A camera drone stands on two of these legs and swings them outward by 70 degrees in flight, so each must be light as well as tough. From the hinge axis as datum, a 12 mm carbon skid tube lies parallel to it, 63 mm out and 136 mm down; the hinge is a steel pin, 3 mm across and 30 mm long, in a fork 24.6 mm wide, and a steel toothed sector, 10 mm wide with a tail reaching 11.5 mm down, must turn with the leg. A hard landing pushes the skid up with 28 N, which, less the leg's own weight, makes about 1.7 N m at the hinge, on grass or gravel at 0 to 40 °C, and the yearly need is 20,000.

Glass-filled nylon takes knocks, and can be moulded straight round the steel sector and hinge pin. That removes the play and the fasteners of a separate joint where the 1.7 N m passes.

The leg is a truss, 24 mm wide to fill the fork, with 2.3 mm flanges and 1.7 mm ribs. In the upper part a 2 mm web closes the cells; further down there are three open windows. About 45 mm inside the skid the moment is 1.3 N m, and the flanges carry it with some 2 MPa. The width serves fore-and-aft knocks.

The mould parts in the plane of the web, so both faces release with 0.6 degrees of draft.

The foot is a sleeve 28 mm long, moulded under size and bored to 12 mm for the tube. A 1.4 mm slit and one 2.2 mm screw across it clamp the skid, which can be replaced without touching the hinge.

The model, in FreeCAD:

```python
"""Leg."""

import math
import FreeCAD as App
import Part
from FreeCAD import Vector

RIB_ROUND = 0.8
PILOT = 1.75
CLEAR = 2.4
HINGE = (48, 146)
LEG_HALF = 12
HINGE_PIN = (3, 30)
SKID = (111, 10)
SKID_D = 12
FOOT_D = 16.6
FOOT_HALF = 14
LEG_OUTSIDE = [(54.5, 148.5), (71, 124.5), (91.5, 77.5), (118, 20), (119, 12)]
LEG_INSIDE = [(39.5, 135.5), (60.5, 113), (83.5, 72.5), (107, 25), (104, 14)]
LEG_ROOT = [(41, 145.5), (44, 151), (50, 152)]
LEG_FLANGE, LEG_RIB, LEG_WEB, CLAMP_Z, CLAMP_SEAT = 2.3, 1.7, 2, 21.5, 103.8
LEG_CELLS = [((137.5, 124.5), (129, 118)), ((124.5,), (118, 113, 105)), ((124.5, 100), (105,)), ((100,), (105, 86)),
             ((100, 76), (86,)), ((76,), (86, 72.5))]
LEG_WINDOWS = [((75, 55), (71.5, 53)), ((54, 31), (52, 30)), ((30, 20, 17.2), (29, 25, 17.2))]
LEG_SPINE, SPINE_HALF, KNUCKLES = [(60.5, 138.8), (62.6, 138.6), (72, 124.6), (70, 124.2)], 2, [(55.3, 141.8, 2.6), (51.8, 137.4, 3.4)]
MODULE, TEETH, SECTOR, SECTOR_HALF, BACKLASH = 0.8, 22, (-5, 1), 5, 0.1
SECTOR_TAIL = [(-4, -2.6), (-1.5, -11.5), (5, -8.5), (3.6, 1.6), (0, 4)]  # from the hinge


def tan(degrees):
    return math.tan(math.radians(degrees))


def polar(radius, degrees):
    return radius * math.cos(math.radians(degrees)), radius * math.sin(math.radians(degrees))


def shifted(line, by, closed=True):
    """A polygon or polyline with each side moved to its right."""
    out, count = [], len(line)
    for k, point in enumerate(line):
        sides = [(line[j % count], line[(j + 1) % count]) for j in (k - 1, k) if closed or 0 <= j < count - 1]
        normals = [Vector(b[1] - a[1], a[0] - b[0], 0).normalize() for a, b in sides]
        moved = Vector(*point, 0) + (normals[0] + normals[-1]) * (by / (1 + normals[0].dot(normals[-1])))
        out.append((moved.x, moved.y))
    return out


def grown(outline, by):
    area = sum(a[0] * b[1] - a[1] * b[0] for a, b in zip(outline, [*outline[1:], outline[0]]))
    return shifted(outline, by if area > 0 else -by)


def rectangle(x0, x1, y0, y1):
    return [(x0, y0), (x1, y0), (x1, y1), (x0, y1)]


def front(x, z, depth):
    """The point at x, z; depth toward the nose."""
    return Vector(x, -depth, z)


def prism(outline, start, end, draft):
    """An outline at start that narrows by the draft on its way to end."""
    low = [front(x, z, start) for x, z in outline]
    high = [front(x, z, end) for x, z in grown(outline, -abs(end - start) * tan(draft))]
    flanks = [[low[k - 1], low[k], high[k], high[k - 1]] for k in range(len(low))]
    faces = [Part.Face(Part.makePolygon([*points, points[0]])) for points in (low, high, *flanks)]
    return Part.Solid(Part.Shell(faces))


def post(at, d, start, end, draft=0.0, seam=45):
    """A boss, pin or hole, d across at start, that narrows by the draft on its way to end, with its seam at that angle."""
    length = end - start
    if draft:
        solid = Part.makeCone(d / 2, d / 2 - length * tan(draft), length)
    else:
        solid = Part.makeCylinder(d / 2, length)
    turn = App.Rotation(Vector(1, 0, 0), 90) * App.Rotation(Vector(0, 0, 1), seam)
    solid.Placement = App.Placement(front(*at, start), turn)
    return solid


def pocket(outline, floor, mouth, draft, radius, rounded):
    """An outline at floor that widens by the draft on its way to mouth, rounded along its floor or up its corners."""
    solid = prism(outline, floor, mouth, -draft)
    level = {"floor": floor, "corners": (floor + mouth) / 2}[rounded]
    return solid.makeFillet(radius, [edge for edge in solid.Edges if abs(-edge.CenterOfMass.y - level) < 0.01])


def from_hinge(points):
    return [(x - HINGE[0], z - HINGE[1]) for x, z in points]


def on_flange(edge, z, way):
    """The point at height z, half a rib short of the inside of that flange."""
    line = shifted(edge, way * (LEG_FLANGE - LEG_RIB / 2), closed=False)
    (x0, z0), (x1, z1) = next(((a, b) for a, b in zip(line, line[1:]) if z >= b[1]), line[-2:])
    return x0 + (x1 - x0) * (z - z0) / (z1 - z0), z


def leg_cell(outer, inner):
    corners = [on_flange(LEG_OUTSIDE, z, 1) for z in outer] + [on_flange(LEG_INSIDE, z, -1) for z in reversed(inner)]
    return from_hinge(grown(corners, -LEG_RIB / 2))


def make_sector():
    """The steel worm wheel that the leg is moulded round, with its bore filled by the hinge."""
    pitch = MODULE * TEETH / 2
    base, root, tip = pitch * math.cos(math.radians(20)), pitch - 1.25 * MODULE, pitch + MODULE
    involute = lambda r: math.tan(math.acos(min(base / r, 1))) - math.acos(min(base / r, 1))
    half = lambda r: math.degrees((math.pi * MODULE / 2 - BACKLASH) / (2 * pitch) + involute(pitch) - involute(r))
    tail = [front(x, z, -SECTOR_HALF) for x, z in SECTOR_TAIL]
    edges, end = [], tail[-1]
    for k in range(SECTOR[0], SECTOR[1] + 1):
        middle = 180 + k * 360 / TEETH
        flanks = [[front(*polar(r, middle + way * half(r)), -SECTOR_HALF) for r in (root, base, pitch + MODULE / 4, tip)]
                  for way in (-1, 1)]
        (foot0, *curve0), (foot1, *curve1) = flanks
        edges += [
            Part.makeLine(end, foot0),
            Part.makeLine(foot0, curve0[0]),
            Part.Arc(*curve0).toShape(),
            Part.makeLine(curve0[-1], curve1[-1]),
            Part.Arc(*reversed(curve1)).toShape(),
            Part.makeLine(curve1[0], foot1),
        ]
        end = foot1
    edges += Part.makePolygon([end, *tail]).Edges
    return Part.Face(Part.Wire(edges)).extrude(Vector(0, -2 * SECTOR_HALF, 0))


def leg_insert():
    """The sector on the hinge pin, as they stand in the leg's mould."""
    pin = post((0, 0), HINGE_PIN[0], -HINGE_PIN[1] / 2, HINGE_PIN[1] / 2)
    return make_sector().fuse(pin)


def leg_moulding():
    foot, clamp = from_hinge([SKID])[0], CLAMP_Z - HINGE[1]
    root_cell = from_hinge([(50, 147), (53.3, 145.7), (58.2, 138.6), (48.2, 130.8), (42, 136.4), (42.9, 142.6), (46, 145)])
    across = lambda x: x - HINGE[0]
    half = prism(from_hinge([*LEG_OUTSIDE, *reversed(LEG_INSIDE), *LEG_ROOT]), 0, LEG_HALF, 0.6)
    half = half.cut([pocket(cell, LEG_WEB / 2, LEG_HALF + 1, 0.6, RIB_ROUND, "floor")
                     for cell in (root_cell, *[leg_cell(*c) for c in LEG_CELLS])])
    half = half.cut([pocket(leg_cell(*window), 0, LEG_HALF + 1, 0.6, RIB_ROUND, "corners") for window in LEG_WINDOWS])
    half = half.fuse([
        post((0, 0), 8, 0, LEG_HALF, 0.6),
        post(foot, FOOT_D, 0, FOOT_HALF, 0.6, seam=90),
        prism(grown(SECTOR_TAIL, 1.4), 0, SECTOR_HALF + 1.4, 0.6),  # sheath of the sector
        prism(from_hinge(LEG_SPINE), 0, SPINE_HALF, 0.6),
        *[post(from_hinge([(x, z)])[0], d, 0, LEG_HALF - 2, 0.6) for x, z, d in KNUCKLES],
    ])
    leg = half.fuse(half.mirror(Vector(0, 0, 0), Vector(0, 1, 0)))
    leg = leg.cut(leg_insert())
    # the foot is slit, and a screw across the slit clamps the skid
    leg = leg.fuse(Part.makeCylinder(4.8 / 2, 116 - CLAMP_SEAT, Vector(across(CLAMP_SEAT), 0, clamp), Vector(1, 0, 0)))
    slot = from_hinge(rectangle(SKID[0] - 0.7, SKID[0] + 0.7, SKID[1], CLAMP_Z + 3))
    for way in (1, -1):
        leg = leg.cut(prism(slot, 0, way * (FOOT_HALF + 1), -0.6))
    return leg


slit, clamp = SKID[0] - HINGE[0], CLAMP_Z - HINGE[1]
leg = leg_moulding()
leg = leg.cut(post(from_hinge([SKID])[0], SKID_D, -20, 20, seam=90))
leg = leg.cut([
    Part.makeCylinder(CLEAR / 2, 10, Vector(slit - 10, 0, clamp), Vector(1, 0, 0)),
    Part.makeCylinder(PILOT / 2, 10, Vector(slit, 0, clamp), Vector(1, 0, 0)),
])

result = leg.removeSplitter()
Part.show(result)
```
